Draw the upper teeth of a toy dinosaur as one piece. It sits under the lip of the head's shell, whose wall is 1.5 mm thick and also closes the mouth's roof, level with the lip.

Seen from above, the teeth's middle line is an arch, about 3 mm inside the lip's outer edge, and about 5 mm at the back, where the cheek stands out. At 0, 4.5, 10.5, 20.5, 33.5 and 49.5 mm behind its front point, the half width is 0, 8.3, 11.2, 13.4, 15 and 17.2 mm. Seen from the side the lip drops: 0 at the front, 5.2 mm at 15.5, 6.2 mm at 33.5 and 16.3 mm at 49.5.

The lower jaw closes towards it, and children will put fingers in the mouth and pull. The teeth should look fierce but must not hurt or break into pieces. Indoor use; 200,000 a year.

Teeth that look sharp and feel soft call for a flexible material. Soft PVC, about 80 Shore A and plasticised without phthalates, gives way under a finger and doesn't splinter; plain PVC is rigid. Injection moulding makes the whole row in one shot, so no single tooth has to be fixed.

A gum strip ties them together. It is 4.9 mm wide, over three times the shell's edge, and lies wholly on the lip and the mouth's roof, which gives the glue a broad seat. Measured straight down it is 1.5 mm thick; on the steep part at the back that leaves 1.3 mm square to its face. Its upper face follows the lip's line exactly.

There are 25 teeth at about 4.5 mm pitch, so they stand nearly shoulder to shoulder. At the front they are 4.3 mm thick at the lip and reach 8.5 mm below the lip. Towards the back they shrink to 3.7 mm and about 5 mm, and eight are half a millimetre longer, to look less regular. Each tapers to a blunt end 1.2 mm across. All point straight down, so the mould opens in one direction.

The part in FreeCAD (millimetres):

```python
"""Upper teeth. X points to the back of the head, Y up and Z across; the arch's front point, at the lip, is (-229.5, 237.2, 0)."""

import FreeCAD as App
import Part
from FreeCAD import Vector

UPPER_LIP = [(-250, 244), (-214, 232), (-196, 231), (-177, 219)]
UPPER_ARCH = [(-229.5, 0), (-228.3, 4.5), (-225, 8.3), (-219, 11.2), (-209, 13.4), (-196, 15), (-180, 17.2)]
UPPER_TEETH = (25, (4.4, 7.5), (3.8, 4.2))
GUM_WIDE, GUM_THICK, TOOTH_TIP = 4.9, 1.5, 1.2


def lip_height(lip, x):
    k = min(max(sum(p[0] <= x for p in lip), 1), len(lip) - 1)
    (x0, y0), (x1, y1) = lip[k - 1], lip[k]
    return y0 + (y1 - y0) * (x - x0) / (x1 - x0)


def behind_lip(lip, way, offset=0.0):
    """All that lies on the shell's side of a lip; the teeth point that way along Y."""
    line = [(-300, lip_height(lip, -300)), *lip[1:-1], (-120, lip_height(lip, -120))]
    corners = [*((x, y + way * offset) for x, y in line), (-120, 220 - way * 120), (-300, 220 - way * 120)]
    points = [Vector(x, y, -80) for x, y in corners]
    return Part.Face(Part.makePolygon(points + points[:1])).extrude(Vector(0, 0, 160))


def spline(points):
    curve = Part.BSplineCurve()
    curve.interpolate(points)
    return curve.toShape()


def tangent_arc(start, end, tangent):
    """Arc from start to end that leaves start along the tangent."""
    chord = end - start
    half = tangent * (1 / tangent.Length) + chord * (1 / chord.Length)
    middle = start + half * (chord.Length / half.Length ** 2)
    return Part.Arc(start, middle, end).toShape()


arch = UPPER_ARCH
lip = UPPER_LIP
teeth = UPPER_TEETH
way = -1

count, front, back = teeth
path = spline([Vector(x, 0, -z) for x, z in arch[:0:-1]] + [Vector(x, 0, z) for x, z in arch])

sides = []
for hand in (1, -1):
    side = []
    for k in range(41):
        u = path.getParameterByLength(path.Length * (k / 40))
        side.append(path.valueAt(u) + path.tangentAt(u).cross(Vector(0, 1, 0)) * (hand * GUM_WIDE / 2))
    sides.append(side)
gum = Part.Wire([
    spline(sides[0]),
    Part.LineSegment(sides[0][-1], sides[1][-1]).toShape(),
    spline(sides[1][::-1]),
    Part.LineSegment(sides[1][0], sides[0][0]).toShape(),
])
row = Part.Face(gum).extrude(Vector(0, 300, 0))
row = row.common(behind_lip(lip, way, GUM_THICK))

fangs = []
for k in range(count):
    at = path.valueAt(path.getParameterByLength(path.Length * (k + 0.55) / (count + 0.1)))
    share = abs(2 * k / (count - 1) - 1)
    d, long = (a + (b - a) * share for a, b in zip(front, back))
    long += 0.5 * (min(k, count - 1 - k) % 3 == 1)
    root = Vector(at.x, lip_height(lip, at.x), at.z)
    profile = [(TOOTH_TIP / 2, long + 1), (0, long + 1), (0, -2), (d / 2, -2), (d / 2 - 0.1, 2)]
    points = [root + Vector(r, way * h, 0) for r, h in profile]
    flank = tangent_arc(points[-1], points[0], Vector(-0.1, way * 4, 0))
    tooth = Part.Face(Part.Wire(Part.makePolygon(points).Edges + [flank]))
    fangs.append(tooth.revolve(root, Vector(0, way, 0), 360))
row = row.fuse(fangs).removeSplitter()
row = row.cut(behind_lip(lip, way)).removeSplitter()

result = row
Part.show(result)
```
